At the side of a gantry's left base profile a cable chain ends, and its cables go to a 15-pole D-sub connector. One part should hold both. The datum is on the profile's outer side at its top edge: x outward, y toward the motor, z up.

- Profile side: 20 mm high, standing on a table; slot for M4 nuts at z = -10, which ends with the profile at y = 98.
- A motor plate juts out to x = 8.5 from y = 98 to 106, with the motor behind it.
- Chain end: stands on z = 0, 30 mm wide, M4 holes at x = 24, y = 97.5 and 109. Its lower run lies toward y = 0.
- Connector: faces outward at x = 44, y = 48; rear body 27.5 × 10.7 mm, screws 33.3 mm apart. Cables reach it from below the chain.

The chain weighs about 2 N. Dry use, 400 a year.

The chain needs a shelf, the profile a vertical face and the connector another, so one sheet is folded down on both sides. I use 1.5 mm stainless 304, laser cut and bent at 1.5 mm inside radius. The load is small, and both chain and connector screws have nuts.

The inner leg is 96 mm long, with holes at y = 8 and 88 for a wide stance on the slot. Both legs are 19.5 mm deep and end 0.5 mm above the table.

The shelf runs on to y = 115 to get under the chain's screws. Past the leg it starts 11 mm out from the profile, which clears the motor plate by 2.5 mm.

The outer leg is 48 mm long. Its 28.8 × 11.4 mm cut-out passes the connector's body, with open notches at 33.3 mm for the screws. The cables turn round the shelf's end and run back beneath it, between the legs.

The model, in build123d:

```python
"""Base bracket. x = 0 lies on the left base profile's outer side, and outward is -x here, against the brief's +x; the chain's end stands on z = 0, and the outer leg carries the connector"""

from build123d import *

CLEARANCE = {3: 3.4, 4: 4.5, 5: 5.5}
PROFILE_W = 40
PROFILE_H = 20
SPAN = 332
END_HOLES = (11.5, 23)
END_PIN_H = 10.5
SHEET_T, SHEET_R, SHEET_CORNER = 1.5, 1.5, 2  # the base bracket
Y_CHAIN_X = -210
Y_CHAIN_FIXED = (Y_CHAIN_X, 318, PROFILE_H + END_PIN_H)
BASE_BRACKET_X, BASE_BRACKET_Y = -(SPAN + PROFILE_W) / 2, 232
BASE_BRACKET_W, BASE_BRACKET_L, BASE_BRACKET_LEG, BASE_BRACKET_HOLES = 44, 96, 19.5, (8, 88)
SHELF_W, SHELF_L, SHELF_NOTCH = 39, 115, 11
Y_FIXED_HOLES = [(Y_CHAIN_X - BASE_BRACKET_X, Y_CHAIN_FIXED[1] + hole - BASE_BRACKET_Y) for hole in END_HOLES]
DSUB_Y, DSUB_DOWN, DSUB_LEG_L = 48, 12.2, 48
DSUB_SCREWS = 33.3
DSUB_CUTOUT = (28.8, 11.4)
DSUB_NOTCH = 3.2


def bent_leg(leg, flat, t, radius):
    """Section of a sheet that lies under y = 0 from x = -flat and is bent down to end on x = 0."""
    with BuildSketch(mode=Mode.PRIVATE) as section:
        Polygon((0, 0), (-flat, 0), (-flat, -t), (-t, -t), (-t, -leg), (0, -leg), align=None)
        fillet(section.vertices().sort_by_distance((-t, -t))[0], radius)
        fillet(section.vertices().sort_by_distance((0, 0))[0], radius + t)
    return section.sketch


inner, outer = (bent_leg(BASE_BRACKET_LEG, SHELF_W, SHEET_T, SHEET_R) for _ in range(2))
outer_face = Plane((-BASE_BRACKET_W, DSUB_Y, 0), x_dir=(0, -1, 0), z_dir=(-1, 0, 0))
with BuildPart() as part:
    with BuildSketch(Plane.XZ):
        add(inner)
    extrude(amount=-BASE_BRACKET_L)
    with BuildSketch(Plane((-BASE_BRACKET_W, DSUB_Y, 0), x_dir=(-1, 0, 0), z_dir=(0, 1, 0))):
        add(outer)
    extrude(amount=DSUB_LEG_L / 2, both=True)
    with BuildSketch():
        with Locations((-SHELF_W, 0)):
            Rectangle(SHELF_W - SHELF_NOTCH, SHELF_L, align=(Align.MIN, Align.MIN))
    extrude(amount=-SHEET_T)
    corners = part.edges().filter_by(Axis.Z).filter_by(lambda edge: edge.center().X < -SHELF_NOTCH + 1 and edge.center().Z > -SHEET_T)
    fillet(corners.group_by(Axis.Y)[0] + corners.group_by(Axis.Y)[-1] + part.edges().filter_by(Axis.X).group_by(Axis.Z)[0], SHEET_CORNER)
    with Locations(*Y_FIXED_HOLES):
        Hole(CLEARANCE[4] / 2)
    with Locations(Plane.YZ), Locations(*[(y, -PROFILE_H / 2) for y in BASE_BRACKET_HOLES]):
        Hole(CLEARANCE[4] / 2, SHEET_T)
    with BuildSketch(outer_face):
        with Locations((0, -DSUB_DOWN)):
            RectangleRounded(*DSUB_CUTOUT, SHEET_CORNER)
            SlotCenterToCenter(DSUB_SCREWS, DSUB_NOTCH)
    extrude(amount=-SHEET_T, mode=Mode.SUBTRACT)

result = part.part
```
